A robot's screen, under 1 kg, is bolted to the sloping shoulder of a round plastic body, and this part spreads the screws' pull inside the wall. The wall is 4 mm HDPE. Its outside follows an arc turned about the body's axis: radius 295 at height 750, 278 at 890 and 238 at 996.5. The screen's front face is centred 298.5 from the axis and 897.5 high, and leans back by 7.5°. Four M4 × 35 screws, square to that face, stand at ±37.5 both ways from its centre. They enter from inside and must reach 6 mm into inserts that start 16 behind the face. Outside the wall, a wedge-shaped saddle, 100 mm square with a 56 mm window, fills the gap to the screen. Leads pass the wall through a 48 mm hole near the middle. The yearly need is 20.

The wall curves both ways and the screws are square to the screen, so a plain washer would bear on one edge and dent the HDPE. The backing has one face that copies the wall's inside and one flat face parallel to the screen. Milling that curve for 20 parts is slow; PA12 powder printing makes it directly, without a tool.

The flat face lies 44 mm behind the screen's front. With a 0.8 mm washer, a 35 mm screw then ends 9.8 mm behind the front, about 6 mm into its insert. All four screws are the same length, although the backing is only about 9 mm thick at the upper screws and about 19 mm at the lower ones.

The outline is 100 mm square, which leaves 12.5 mm outside the screws' centres. A 56 mm square window clears the lead hole. The screw holes are 4.5 mm.

The model, in CadQuery:

```python
"""Screen backing. The origin is the centre of the screen's front face; z points out of the face, y up along it. The drum is the round body."""

import cadquery as cq

SIDES = (1, -1)
CLEAR = {3: 3.4, 4: 4.5, 5: 5.5, 6: 6.6, 8: 9, 10: 11}
WALL = 4
BELLY_R = 295
UPPER_CURVE = (278, 890)
UPPER_STEP = (736, 750)
SHOULDER_R, COLLAR_Z, COLLAR_H = 238, 1004, 15
SCREEN_T = 16
SCREEN_Y = -298.5
SCREEN_Z = 897.5
SCREEN_LEAN = 7.5
VESA = [(x * 37.5, y * 37.5) for x in SIDES for y in SIDES]  # VESA 75
SADDLE = 100
BACKING_DEPTH = 44


def drum_body(inset=0):
    """All that the drum's skin encloses between belly and collar, or with an inset the room inside it."""
    under = COLLAR_Z - COLLAR_H / 2
    arc = cq.Edge.makeThreePointArc(
        cq.Vector(BELLY_R, 0, UPPER_STEP[1]),
        cq.Vector(UPPER_CURVE[0], 0, UPPER_CURVE[1]),
        cq.Vector(SHOULDER_R, 0, under),
    )
    centre = arc.arcCenter()
    curve = [p + (centre - p).normalized() * inset for p in arc.positions([k / 8 for k in range(9)])]
    points = [(p.x, p.z) for p in curve]
    tangents = [(t.x, t.z) for t in (arc.tangentAt(0), arc.tangentAt(1))]
    return (
        cq.Workplane("XZ")
        .moveTo(0, points[0][1])
        .lineTo(*points[0])
        .spline(points[1:], tangents=tangents, includeCurrent=True)
        .lineTo(0, points[-1][1])
        .close()
        .revolve(360, (0, 0, 0), (0, 1, 0))
    )


def saddle_block(z0, z1):
    """A frame round the VESA holes, from z0 to z1 behind the screen's face."""
    base = cq.Workplane("XY", origin=(0, 0, -z1))
    window = (
        base.box(SADDLE - 44, SADDLE - 44, z1 - z0, centered=(True, True, False))
        .edges("|Z")
        .fillet(8)
    )
    return (
        base.box(SADDLE, SADDLE, z1 - z0, centered=(True, True, False))
        .edges("|Z")
        .fillet(12)
        .cut(window)
        .faces(">Z")
        .workplane(origin=(0, 0, 0))
        .pushPoints(VESA)
        .hole(CLEAR[4])
    )


room = (
    drum_body(WALL)
    .translate((0, -SCREEN_Y, -SCREEN_Z))
    .rotate((0, 0, 0), (1, 0, 0), SCREEN_LEAN - 90)
)
backing = saddle_block(SCREEN_T, BACKING_DEPTH).intersect(room)

result = backing
```
